A remote camera head hangs by a hollow 60 mm post gripped in a clamp with a 60 mm bore. If someone loosens the clamp, this part on the post's top must keep the head from falling through; head and camera weigh 21.4 kg. The post's upper end has an internal M54 x 1.5 thread, 12 mm deep from the end face. Three leads of 8, 6 and 3 mm enter the post here, with plugs up to 15 mm across, and bend over the edge as the head turns. The part is removed whenever the head leaves the clamp, and lives outdoors. We build 60 a year.

The cap has to be wider than the clamp's bore yet let the leads through, which makes it a flanged ring. I turn it from aluminium bar and anodise it.

The 70 mm flange overlaps the 60 mm bore by 5 mm all round and is 5 mm thick. Below it, 7 mm of M54 thread carries the 210 N load. Its shear area is roughly 54π x 7 / 2 = 590 mm², so the stress is under 1 MPa. A 3 mm relief under the flange lets the thread run out and the flange seat flat on the post.

The 44 mm bore passes the plugs one after another. Its upper edge has a 3 mm chamfer where the leads bend over it. Two 4 mm holes, 60 mm apart and 3 mm deep, take a pin spanner without adding anything for a cable to catch on.

CAD program (CadQuery, mm):

```python
"""Post cap."""

import cadquery as cq

POST_THREAD = 54
CAP_D, CAP_T, CAP_BORE, CAP_THREAD_L = 70, 5, 44, 10


def section(*corners):
    """Half section of a turned piece as (radius, z) points, from corners (diameter, z) or (diameter, z, chamfer)."""
    plain, points = [cq.Vector(c[0] / 2, c[1]) for c in corners], []
    for k, corner in enumerate(corners):
        neighbours = (plain[k - 1], plain[(k + 1) % len(plain)])
        points += [plain[k] + (n - plain[k]).normalized() * corner[2] for n in neighbours] if len(corner) > 2 else [plain[k]]
    return [(round(p.x, 4), round(p.y, 4)) for p in points]


POST_CAP = section((CAP_BORE, -CAP_THREAD_L, 1), (POST_THREAD, -CAP_THREAD_L, 1), (POST_THREAD, -3), (POST_THREAD - 2, -3), (POST_THREAD - 2, 0), (CAP_D, 0, 0.3),
                   (CAP_D, CAP_T, 1), (CAP_BORE, CAP_T, 3))
CAP_PINS, CAP_PIN_D, CAP_PIN_DEPTH = [(-30, 0), (30, 0)], 4, 3  # for a pin spanner

cap = (
    cq.Workplane("XZ")
    .polyline(POST_CAP)
    .close()
    .revolve(360, (0, 0, 0), (0, 1, 0))
    .copyWorkplane(cq.Workplane("XY", origin=(0, 0, CAP_T)))
    .pushPoints(CAP_PINS)
    .hole(CAP_PIN_D, CAP_PIN_DEPTH)
)

result = cap
```
